A drone's body has a thin shell over cross frames. One member along each flank ties the frames together and backs the shell. Datum in mm: x out from the centre plane, y aft from the nose, z up from the ground.
- Run at z 400 from the front face of the first frame, y 100, to the front face of the last, y 930.
- Pass through frames at y 102, 322, 545 and 840, each 4 thick, which can be notched from their edge.
- Lie against the shell's inside, a smooth curve through about x 77 at y 100, x 113 at y 440 and x 61 at y 930.
- On the right side, a switch housing with its top at z 398 is fixed underneath.
- Carry half of the pusher's 90 N of thrust forward from the last frame.
- The same piece serves both sides; 120 a year.

The member has to follow a curve in plan but stays at one height, so it can be cut flat. I cut it by laser from 4 mm birch plywood. Its outer edge follows the shell's inside line, 0.2 mm short of it at the top face, so nothing is bent into place and the long edge bonds to the shell all the way. The edge is cut square but the shell leans inward above, so the gap widens to about 0.9 mm at the bottom face near both ends, and the glue has to fill it.

Measured across the body, it is 10 mm wide throughout. Half the thrust, 45 N, over 4 × 10 mm is 1.1 MPa, so width is set by handling and bonding rather than strength. There are no notches in the longeron itself. The frames are notched instead, which keeps its full section from end to end and lets it slide in from the side.

With its middle at z 400, its underside lies at z 398 and meets the switch housing. Being flat and the same on both faces, it turns over to serve the other flank.

CAD program (build123d, mm):

```python
"""Longeron. Drawn with its middle at z = 0, which is z 400 in the drone; x and y are the drone's own."""

import math
from bisect import bisect
from functools import cache
from build123d import *

POD_ROWS = [(0, 327, 339, 6), (3, 318, 353, 17), (10, 309, 371, 28), (20, 300, 391, 39), (40, 288, 422, 54), (80, 273, 468, 73), (140, 260, 514, 93),
            (220, 253, 547, 107), (320, 251, 563, 114), (440, 251, 562, 115), (560, 251, 547, 114), (700, 252, 522, 104), (820, 254, 497, 87), (940, 258, 472, 64)]
POD_LENGTH = POD_ROWS[-1][0]
POD_WALL = 1
POD_WAIST = 0.42  # height of the widest line, as a share of the depth
BELLY_FULLNESS, CROWN_FULLNESS = 3.0, 2.4  # 2 is an ellipse
POD_DRAFT = 3
PLY = 4
FIREWALL_T = 6
NOSE_FRAME_Y = 102
END_FRAME_Y = POD_LENGTH - FIREWALL_T - PLY / 2
FRAME_INSET = POD_WALL + 0.2
LONGERON_Z, LONGERON_W = 400, 10
Z = Vector(0, 0, 1)


def sin(degrees):
    return math.sin(math.radians(degrees))


def cos(degrees):
    return math.cos(math.radians(degrees))


def tan(degrees):
    return math.tan(math.radians(degrees))


@cache
def pod_slopes():
    rates = [[(v - u) / (b[0] ** 0.5 - a[0] ** 0.5) for u, v in zip(a[1:], b[1:])] for a, b in zip(POD_ROWS, POD_ROWS[1:])]
    return [rates[0], *([2 * p * q / (p + q) if p * q > 0 else 0 for p, q in zip(a, b)] for a, b in zip(rates, rates[1:])), rates[-1]]


def pod_lines(y, inset=0):
    """Belly, crown and half width at y, on fair curves through the rows, or so far inside them."""
    if inset:
        near = [(pod_lines(max(y + inset * sin(a), 0)), inset * cos(a)) for a in range(-90, 91, 6)]
        return max(r[0] + d for r, d in near), min(r[1] - d for r, d in near), min(r[2] - d for r, d in near)
    k = min(bisect([r[0] for r in POD_ROWS], y), len(POD_ROWS) - 1)
    a, b = POD_ROWS[k - 1], POD_ROWS[k]
    h = b[0] ** 0.5 - a[0] ** 0.5
    t = (y ** 0.5 - a[0] ** 0.5) / h
    return tuple((1 + 2 * t) * (1 - t) ** 2 * u + t * (1 - t) ** 2 * h * p + t * t * (3 - 2 * t) * v + t * t * (t - 1) * h * q
                 for u, v, p, q in zip(a[1:], b[1:], *pod_slopes()[k - 1:k + 1]))


def pod_outline(y, inset=0, count=20):
    """Points (x, z) round the left half of the section at y, from the belly's seam to the crown's."""
    belly, crown, half = pod_lines(y, inset)
    outer = pod_lines(y)
    waist = outer[0] + POD_WAIST * (outer[1] - outer[0])
    lean = tan(POD_DRAFT) * (1 + 2 * math.exp(-y / 40))
    points = []
    for k in range(count + 1):
        a = 180 * k / count - 90
        high = (crown if a > 0 else belly) - waist
        n = 2 + ((CROWN_FULLNESS if a > 0 else BELLY_FULLNESS) - 2) * (1 - math.exp(-y / 50))
        r = (abs(cos(a)) ** n + abs(sin(a)) ** n) ** (-1 / n)
        x = half * r * cos(a) if 0 < k < count else 0
        points.append((x, waist + r * abs(sin(a)) * (high - math.copysign(x * lean, high))))
    return points


def pod_half_width(y, z, inset):
    points = pod_outline(y, inset, 200)
    return next((x0 + (x1 - x0) * (z - z0) / (z1 - z0) for (x0, z0), (x1, z1) in zip(points, points[1:]) if z0 <= z < z1), 0)


def plate(sketch, thickness):
    with BuildPart() as flat:
        extrude(sketch.sketch, thickness / 2, dir=Z, both=True)
    return flat.part


start, end = NOSE_FRAME_Y - PLY / 2, END_FRAME_Y - PLY / 2
edge = [(pod_half_width(y, LONGERON_Z + PLY / 2, FRAME_INSET), y) for y in (start + (end - start) * (k / 20) ** 1.3 for k in range(21))]
with BuildSketch() as outline:
    with BuildLine():
        outer, inner = Spline(edge), Spline([(x - LONGERON_W, y) for x, y in edge])
        Line(outer @ 0, inner @ 0)
        Line(outer @ 1, inner @ 1)
    make_face()

result = plate(outline, PLY)
```
